- End cover of a motor spindle, where the cables and most hoses connect. It must pass a 120 bore.
- Datum: housing's rear face, 120 outside, 98 bore. Angles anticlockwise from the rear, 90° on top.
- M5 threads at 45°, 135°, 225°, 315°: four in the housing on 107, four in the bearing carrier on 85. 4 mm dowels on 107 at 150° and 330°.
- Lines on 108: oil 34°, air 58°, drain 270° (M5 hose ends), water 248° and 292° (G1/8, 6 bar). On 85: oil 90°, drain 270° (M5).
- Rotary union: seat 21 mm behind the datum, 26 bore, four M3 on 41. A 15 mm spigot turns through the centre, with a 24 mm slinger that starts 14 mm behind the seat; coolant leaking round it must not reach the bearings. The union's bore drains at 270°.
- M23 and M17 sockets, flanges 26 and 21 square, with leads from 0°. The M23 feeds the motor at 350 V.
- Speed sensor 8 x 22 x 5, 25 mm off axis, 1 mm behind a nut that ends 2 mm ahead of the datum.
- Yearly need: 300.

Three jobs share one disc: porting, wiring and centring the union. Aluminium 6061-T6 is light and quick to machine, and black anodising protects it from coolant. But anodising insulates, and with it all over, nothing surely earths a cover that holds 350 V leads. So I have the front face inside the O-ring groove masked: it stays bare and earths the cover on the steel housing, and the O-ring keeps coolant off it. The cover is turned first, then milled, and anodised last.

The plate is 15 thick and 119.8 across. A raised pad, 107 x 48 and 6 high, carries union and sockets and gives depth for a lead room 42 x 22 and 11 deep ahead of them. The sensor lies in a bed 4 deep.

A G1/8 thread on the 108 circle would leave 1 mm to the rim. I move the water ports in to 102, which leaves 4 mm, and let them overlap 5 mm ducts from the front.

A 25.98 pilot centres the union. Inside it a collar, 19 across, stands 13 mm above the pad as a dam, 1 mm short of the slinger: leaked coolant stays outside it, away from the 15.5 bore. An O-ring groove round the rim, 0.75 deep, seals the joint. The eight M5 holes lie inside it and would let coolant past, so their screws are set in sealant, under the heads too.

CAD program (CadQuery, mm):

```python
"""Rear cover."""

from math import cos, radians, sin, tan
import cadquery as cq

BACK_D = 119.8
BACK_T, PAD_L, PAD_W, PAD_H, PAD_R = 15, 107, 48, 6, 3
SLIP = 0.04
SEAT = 0.01
BACK_CIRCLE, CARRIER_CIRCLE, BACK_ANGLES, BACK_SINK = 107, 85, range(45, 360, 90), 7
DUCT_CIRCLE, PORT_CIRCLE, RECESS = 108, 102, 0.75
DOWEL_ANGLES, DOWEL_D, DOWEL_L, DOWEL_IN = (150, 330), 4, 12, 7  # they centre the rear cover, and so the union
FRONT_OIL = 34
AIR = 58
REAR_OIL = 90
WATER_OUT = 248
DRAIN = 270
WATER_IN = 292
FRONT_DUCTS, WATER_DUCTS = (FRONT_OIL, AIR, DRAIN), (WATER_IN, WATER_OUT)
POWER, SIGNAL = (37.5, -11, 29, 20), (42.5, 13, 22.6, 14)  # x, y, screw circle, hole
SENSOR_R, SENSOR_SIZE, SENSOR_SINK, SENSOR_SCREW = 25, (8, 22, 5), 4, 6
ROOM_R, ROOM_L, ROOM_W, ROOM_DEPTH = 44, 42, 22, 11
UNION_CIRCLE = 41
CHAMBER_D = 26
COLLAR_D = 19
COLLAR_L = 13
FACE_HOLDER_D = 15
BACK_L = BACK_T + PAD_H


def polar(d, angles, x=0, y=0):
    """Points on a circle of diameter d about (x, y)."""
    return [(x + d / 2 * cos(radians(a)), y + d / 2 * sin(radians(a))) for a in angles]


def drill(d, depth, tap=None, point=140):
    """A hole with its drill point and thread (diameter, depth), down from the origin."""
    tip = d / 2 / tan(radians(point / 2))
    tool = (
        cq.Workplane("XZ")
        .polyline([(0, 0), (d / 2, 0), (d / 2, -depth), (0, -depth - tip)])
        .close()
        .revolve(360, (0, 0, 0), (0, 1, 0))
    )
    if tap:
        tool = tool.union(cq.Workplane("XY").circle(tap[0] / 2).extrude(-tap[1]))
    return tool.val()


BACK_SEAL = (115.6, 118.2)  # inner and outer diameter; the front face inside it is masked from anodising, to earth the cover
BACK_SCREWS = polar(BACK_CIRCLE, BACK_ANGLES) + polar(CARRIER_CIRCLE, BACK_ANGLES)
SOCKET_SCREWS = [p for x, y, circle, _ in (POWER, SIGNAL) for p in polar(circle, BACK_ANGLES, x, y)]
SENSOR_BED, LEAD_SLOT = (SENSOR_SIZE[1] + 1, SENSOR_SIZE[0] + 0.2), 6

front = cq.Workplane("XY")
rear = cq.Workplane("XY", origin=(0, 0, BACK_T))
pad_top = cq.Workplane("XY", origin=(0, 0, BACK_L))

disc = front.circle(BACK_D / 2).extrude(BACK_T).faces("<Z").edges().chamfer(0.2)
pad = rear.rect(PAD_L, PAD_W).extrude(PAD_H).edges("|Z").fillet(PAD_R)
spigot = pad_top.circle(CHAMBER_D / 2 - SEAT).extrude(3).faces(">Z").edges().chamfer(0.3)
# the collar stands in the union's leak chamber as a dam
collar = pad_top.circle(COLLAR_D / 2).extrude(COLLAR_L).faces(">Z").edges().chamfer(0.5)

cover = disc.union(pad).union(spigot).union(collar)

# bore, chamfered at both ends; the pad's corners have the smallest radius
cover = (
    cover.copyWorkplane(front)
    .circle((FACE_HOLDER_D + 0.5) / 2)
    .cutBlind(BACK_L + COLLAR_L)
    .edges(cq.selectors.RadiusNthSelector(1))
    .chamfer(0.3)
)

cover = (
    cover.copyWorkplane(front)
    .circle(BACK_SEAL[1] / 2)
    .circle(BACK_SEAL[0] / 2)
    .cutBlind(RECESS)
    # room for the leads
    .pushPoints([(ROOM_R, 0)])
    .slot2D(ROOM_L, ROOM_W, 90)
    .cutBlind(ROOM_DEPTH)
    # bed of the speed sensor
    .pushPoints([(SENSOR_R, 0)])
    .slot2D(*SENSOR_BED, 90)
    .cutBlind(SENSOR_SINK)
    .pushPoints([((SENSOR_R + ROOM_R) / 2, 0)])
    .rect(ROOM_R - SENSOR_R, LEAD_SLOT)
    .cutBlind(SENSOR_SINK)
    # water ducts
    .pushPoints(polar(DUCT_CIRCLE, WATER_DUCTS))
    .circle(5 / 2)
    .cutBlind(6)
)

# dowel holes
dowel_hole = drill(DOWEL_D + SLIP, DOWEL_L - DOWEL_IN + 1.5).mirror("XY")
cover = cover.pushPoints(polar(BACK_CIRCLE, DOWEL_ANGLES)).cutEach(lambda loc: dowel_hole.moved(loc), True)

# M3 for the speed sensor
sensor_hole = drill(2.5, 9, (3, 7.5)).mirror("XY")
cover = cover.cut(sensor_hole.translate(cq.Vector(SENSOR_R, SENSOR_SCREW, SENSOR_SINK)))

cover = (
    cover.copyWorkplane(rear)
    # screw holes
    .pushPoints(BACK_SCREWS)
    .cboreHole(5.5, 9, BACK_SINK)
    # M5 oil, air and drain ports
    .pushPoints(polar(DUCT_CIRCLE, FRONT_DUCTS) + polar(CARRIER_CIRCLE, [REAR_OIL, DRAIN]))
    .cboreHole(4.2, 5, 8)
    # G1/8 water ports, ISO 228
    .pushPoints(polar(PORT_CIRCLE, WATER_DUCTS))
    .cboreHole(8.8, 9.73, 8.5, 12.5)
)

# socket holes
for x, y, _, hole in (POWER, SIGNAL):
    cover = cover.copyWorkplane(pad_top).pushPoints([(x, y)]).hole(hole, BACK_L - 6)

# M3 holes
m3_hole = drill(2.5, 8.5, (3, 7))
cover = (
    cover.copyWorkplane(pad_top)
    .pushPoints(SOCKET_SCREWS + polar(UNION_CIRCLE, BACK_ANGLES))
    .cutEach(lambda loc: m3_hole.moved(loc), True)
)

result = cover
```
